When a rental quadcopter lands on its nose, two standoffs there try to tear their screws out of a 3 mm centre plate; a reinforcing piece is wanted under that plate. Its screws are M3 x 12, at x = ±24 and y = -84.5 mm from the craft's centre, and they need at least 6 mm of thread in the standoffs above the plate. The plate's nose ends at y = -104.5, a 13 mm wide window starting at y = -87 has to stay open, and 500 cheap pieces are needed a year.

I double the plate only where it is loaded: a flat strip joining the two screws, routed from phenolic laminate like any other cheap flat spare.

Thickness comes from the screw. Of its 12 mm, 3 go through the plate and 6 must stay for thread, so at most 3 mm are left. I take 2.5 mm, which gives 6.5 mm of thread and lengthens each screw's bearing in laminate from 3 to 5.5 mm.

The front edge follows the nose. In the middle the rear edge runs at y = -91, 4 mm ahead of the window, so that stays open. From there the strip sweeps back on both sides to surround the screws. The holes are 3.2 mm with a 0.3 mm lead-in on the side where the screws enter.

The part in FreeCAD (millimetres):

```python
"""Front lip, drawn upside down: the face at z = 0 lies against the centre plate, and the lead-ins face down in the craft."""

import math
import FreeCAD as App
import Part
from FreeCAD import Vector

M3_HOLE = 3.2
LEAD_IN = 0.3
FRONT_LIP_T = 2.5
NOSE_POST = (24, -84.5)
NOSE_EDGE = [(9, -101, 3), (12.5, -105, 3), (21, -102, 6), (31, -84, 7), (22.5, -76, 5)]
FRONT_LIP_EDGE = [*NOSE_EDGE[:-1], (22.5, -77.5, 4), (12, -91, 6)]


def rounded(corners):
    """A face through corners (x, y, radius)."""
    arcs = []
    for k, (x, y, r) in enumerate(corners):
        p = Vector(x, y, 0)
        a, b = ((Vector(*corners[(k + step) % len(corners)][:2], 0) - p).normalize() for step in (-1, 1))
        half = a.getAngle(b) / 2
        arcs.append((p + a * (r / math.tan(half)), p + (a + b).normalize() * (r / math.sin(half) - r), p + b * (r / math.tan(half))))
    edges = []
    for one, other in zip(arcs, arcs[1:] + arcs[:1]):
        edges.append(Part.Arc(*one).toShape())
        edges.append(Part.LineSegment(one[2], other[0]).toShape())
    return Part.Face(Part.Wire(edges))


def flipped(corners):
    return [(-x, y, r) for x, y, r in reversed(corners)]


def pair(x, y):
    return [(-x, y), (x, y)]


def screw_hole(thick):
    """An M3 clearance hole through a plate, with a lead-in above."""
    r = M3_HOLE / 2
    hole = Part.makeCylinder(r, thick - LEAD_IN)
    lead_in = Part.makeCone(r, r + LEAD_IN, LEAD_IN, Vector(0, 0, thick - LEAD_IN))
    return hole.fuse(lead_in)


edge = FRONT_LIP_EDGE
thick = FRONT_LIP_T
post = NOSE_POST

plate = rounded(edge + flipped(edge)).extrude(Vector(0, 0, thick))
for x, y in pair(*post):
    plate = plate.cut(screw_hole(thick).translated(Vector(x, y, 0)))

result = plate
Part.show(result)
```
